A toothed acetal pulley drives the rubber track of a small crawler. This part joins the pulley to its steel shaft. Distances run outward along the shaft from its shoulder.
- Shaft: 16.98 mm in diameter, with a 20 mm shoulder at 0. A 5 mm wide key, 40 mm long with round ends, is centred at 33 mm and stands 2 mm proud.
- A loose sleeve, 24 mm in diameter, meets the part at 66 mm.
- Pulley: a 30.00 mm bore from 23 to 66 mm, and a flat face at 23 mm that looks inward. In that face are six M5 threads on a 54 mm circle, the first 15° from the key.
- Around the part, the pulley is hollowed to 114 mm in diameter on the inward side.
- Torque: 9 N m rated, 18 N m peak, in both directions. The belt pulls sideways with up to 1,160 N.
- Outdoors, with spray.
- 400 a year.

The key decides the material. At 18 N m it pushes with about 1,900 N on some 70 mm², or 27 MPa, which acetal would creep under. I turn the hub from 6061-T6 bar and cut the 5 mm keyway through its full length, 2.3 mm deep, so the key has 0.3 mm of room on top.

The hub fills the 66 mm between shoulder and sleeve, which spreads the belt's pull along the shaft. Its outer 43 mm is 30.08 mm in diameter, a press fit that centres the pulley. I don't trust that fit in plastic with the torque, so a flange 64 mm across and 5 mm thick lies against the pulley's face and takes six M5 screws. At a radius of 27 mm each carries 18 / 0.027 / 6 = 111 N. The flange is just wide enough for 9.5 mm screw heads. Inward of it the barrel drops back to 30 mm, which leaves room for a key wrench.

CAD program (CadQuery, mm):

```python
"""Drive hub."""

import cadquery as cq

EDGE = 0.5  # lead-in chamfer
CLEAR = {3: 3.4, 4: 4.5, 5: 5.5, 6: 6.6, 8: 9}
B6003 = (17, 35, 10)
KEY = 5
KEYWAY_RISE = 2.3

BELT_W = 100
DISH_DEPTH = 40
HUB_L = 66
DRIVE_BARREL, HUB_PRESS, HUB_FLANGE = 30, 0.08, (64, 5)  # diameter, press allowance, flange (diameter, thickness)
HUB_SINK = (BELT_W - HUB_L) / 2
HUB_FACE = DISH_DEPTH - HUB_SINK

barrel = cq.Workplane("XY").circle(DRIVE_BARREL / 2).extrude(HUB_FACE)
flange = (
    cq.Workplane("XY", origin=(0, 0, HUB_FACE - HUB_FLANGE[1]))
    .circle(HUB_FLANGE[0] / 2)
    .extrude(HUB_FLANGE[1])
    .faces("<Z or >Z")
    .edges()
    .chamfer(EDGE)
)
press = (
    cq.Workplane("XY", origin=(0, 0, HUB_FACE))
    .circle((DRIVE_BARREL + HUB_PRESS) / 2)
    .extrude(HUB_L - HUB_FACE)
)
bore = cq.Workplane("XY").circle(B6003[0] / 2).extrude(HUB_L)

hub = (
    barrel.union(flange)
    .union(press)
    .cut(bore)
    .faces("<Z or >Z")
    .edges()
    .chamfer(EDGE)
)

screws = cq.Workplane("XY").polarArray(27, 15, 360, 6).circle(CLEAR[5] / 2).extrude(HUB_FACE)
hub = hub.cut(screws)

reach = B6003[0] / 2 + KEYWAY_RISE
keyway = cq.Workplane("XY").center(reach / 2, 0).rect(reach, KEY).extrude(HUB_L)
hub = hub.cut(keyway)

result = hub
```
